- One of four posts under a sensor mast, between the two decks of a robot's body.
- Decks: parallel, 116 mm apart, each with a 5.5 mm hole on the post's axis.
- An electronics tray on the lower deck has a 14 mm hole round that axis, and the post passes through it.
- Bending at each end while walking: 7 N m, an estimate.
- Quantity: four a year, used dry and indoors.

The tray's 14 mm hole limits the diameter. Round bar of 12 mm leaves 1 mm all round. I saw 6061-T6 bar to 116 mm and tap both ends M5, 14 mm deep, for screws through the decks.

At the thread the section is about 12 mm outside and 5 mm inside, with a modulus of 165 mm³. Bending of 7 N m gives 43 MPa, so the metal isn't the limit. The seat is. With 5 kN of screw tension it begins to open at 5 x (12² + 5.5²) / (8 x 12) = 9 N m. That is a thin margin over 7 N m, so the screws must be properly tightened and the ends cut square. A 10 mm bar would open at 5 x (10² + 5.5²) / (8 x 10) = 8 N m, so I use the room there is.

The part in CadQuery (millimetres):

```python
"""Pillar."""

import cadquery as cq

PITCH = {3: 0.5, 4: 0.7, 5: 0.8, 6: 1}
RUN_OUT = 3  # pilot beyond a blind thread
DECK_GAP = 116
DECK_TAP = 14
PILLAR_D = 12


def tapped(body, face, size, depth, pilot=RUN_OUT):
    """Cut a tapped hole into a face: the thread at its major diameter, and the pilot beyond it."""
    return (
        body.faces(face)
        .workplane()
        .cboreHole(size - PITCH[size], size, depth, depth + pilot)
    )


PILLAR_ENDS = ["<Z", ">Z"]


def make_pillar():
    pillar = cq.Workplane("XY").circle(PILLAR_D / 2).extrude(DECK_GAP)
    for end in PILLAR_ENDS:
        pillar = tapped(pillar, end, 5, DECK_TAP)
    return pillar


result = make_pillar()
```
